Crews haul a 157 kg robot about by a rail along each side. This is the rail itself. Distances run forward from the front face of the robot's rear crossbar.

- The rear end meets that crossbar, which is 20 mm square steel.
- A steel bracket, 16 mm thick and centred at 715 mm, meets the rail's inner side with an open hollow, 3.5 mm deep and cut to a 19 mm circle.
- The rail must give a handhold at least 150 mm long ahead of the bracket, and end short of the tracks' front, at 1,075 mm.
- A hand may load it anywhere with 500 N, in any direction.
- It is used in gloves, in rain and mud.
- Two a robot, sixty a year.

The bracket's hollow sets the outside at 19 mm, which also suits a gloved hand. Wall, steel and length are left to choose.

The rail is 918 mm long, so about 195 mm stand free ahead of the bracket. A hand at the very end then bends it with 500 N × 0.195 m = 98 N m. With a 2.5 mm wall the section modulus is 475 mm³, and the stress 205 MPa. Between crossbar and bracket the span is about 707 mm; 500 N in its middle gives 88 N m, a little less. Mild steel would leave hardly any margin at 235 MPa, so I take S355 tube.

It is sawn square at both ends and needs no other work. The rear end butts flat on the crossbar, where it is welded all round, and the bracket is welded on too. Powder coating follows. The open front end takes a standard ribbed plug.

CAD program (FreeCAD, mm):

```python
"""Side rail. It is drawn upright: z = 0 is its rear end, on the crossbar, and Z runs forward along the robot.

TAIL_X, BAR_X and RAIL_NOSE are places on the robot, counted forward from its middle axle.
"""

import FreeCAD as App
import Part
from FreeCAD import Vector

PLATE = 4.76
TAIL_X = -505
RAIL_D = 19
RAIL_WALL = 2.5
RAIL_NOSE = 408
BAR = 20
BAR_X = TAIL_X - PLATE - BAR / 2

diameter = RAIL_D
bore = RAIL_D - 2 * RAIL_WALL
length = RAIL_NOSE - BAR_X - BAR / 2

stock = Part.makeCylinder(diameter / 2, length)
result = stock.cut(Part.makeCylinder(bore / 2, length))

Part.show(result)
```
